- Job: guide a foam cutter's carriage along two level shafts. One plate sits inside each end wall of the carriage; four a machine, 240 a year.
- Datum: midway between the shafts, x across them, y up.
- Shafts: ground steel, 20 mm, at x = ±75.
- Lead screw: 14 mm, passes at x = -18 without touching.
- The wall behind, and the drive nut's flange on one of the plates, have four holes for M4 screws on a 33 x 19 pattern about the screw.
- Load: up to 60 N on one shaft, at 15 mm/s. The carriage's weight is carried elsewhere.
- Surroundings: 5 to 40 °C, foam crumbs, no lubrication.
- Room: 22 mm above and below the shafts' axes, 95 mm to each side.

Crumbs and no grease rule out ball bushings, so the plate itself is the bearing, in acetal 8 mm thick. The pressure is only 60 / (20 × 8) = 0.4 MPa.

The bores are 20.1, which gives 0.1 of play. Acetal grows about 0.1 mm per metre and degree, so at 40 °C the bores would stand 150 × 0.0001 × 20 = 0.3 mm further apart than when they were cut, and two round holes would jam. So the one at x = +75 is a slot, 1 mm longer than it is high. The round bore places the carriage sideways, and both hold it in height.

The screw passes through a 15.5 hole with four 4.5 holes around it, so that the nut's own screws can clamp the plate. The outline is 180 x 34 with 8 mm corners. On one face, the shaft bores have a 0.5 lead-in. It is a flat shape, routed from sheet.

The part in CadQuery (millimetres):

```python
"""X guide plate."""

import cadquery as cq

CLEAR = {3: 3.4, 4: 4.5, 5: 5.5, 6: 6.6, 8: 8.4, 10: 11}
LEAD_IN = 0.5
SCREW_OFFSET = 18
X_SHAFTS = 150
GUIDE_T, GUIDE_W, GUIDE_R, GUIDE_END, GUIDE_BORE, GUIDE_SLOT, SCREW_HOLE = 8, 34, 8, 15, 20.1, 1, 15.5
NUT_BOLTS = (33, 19)
shafts = X_SHAFTS
screw_at = -SCREW_OFFSET

plate = (
    cq.Workplane("XY")
    .box(shafts + 2 * GUIDE_END, GUIDE_W, GUIDE_T)
    .edges("|Z")
    .fillet(GUIDE_R)
    .faces(">Z")
    .workplane(origin=(0, 0, 0))
    .pushPoints([(-shafts / 2, 0)])
    .circle(GUIDE_BORE / 2)
    .pushPoints([(shafts / 2, 0)])
    .slot2D(GUIDE_SLOT + GUIDE_BORE, GUIDE_BORE)
    .cutThruAll()
)

rims = [edge for rim in plate.faces(">Z").val().innerWires() for edge in rim.Edges()]
plate = plate.newObject(rims).chamfer(LEAD_IN)

plate = (
    plate.faces(">Z")
    .workplane(origin=(screw_at, 0, 0))
    .hole(SCREW_HOLE)
    .faces(">Z")
    .workplane(origin=(screw_at, 0, 0))
    .rarray(*NUT_BOLTS, 2, 2)
    .hole(CLEAR[4])
)

result = plate
```
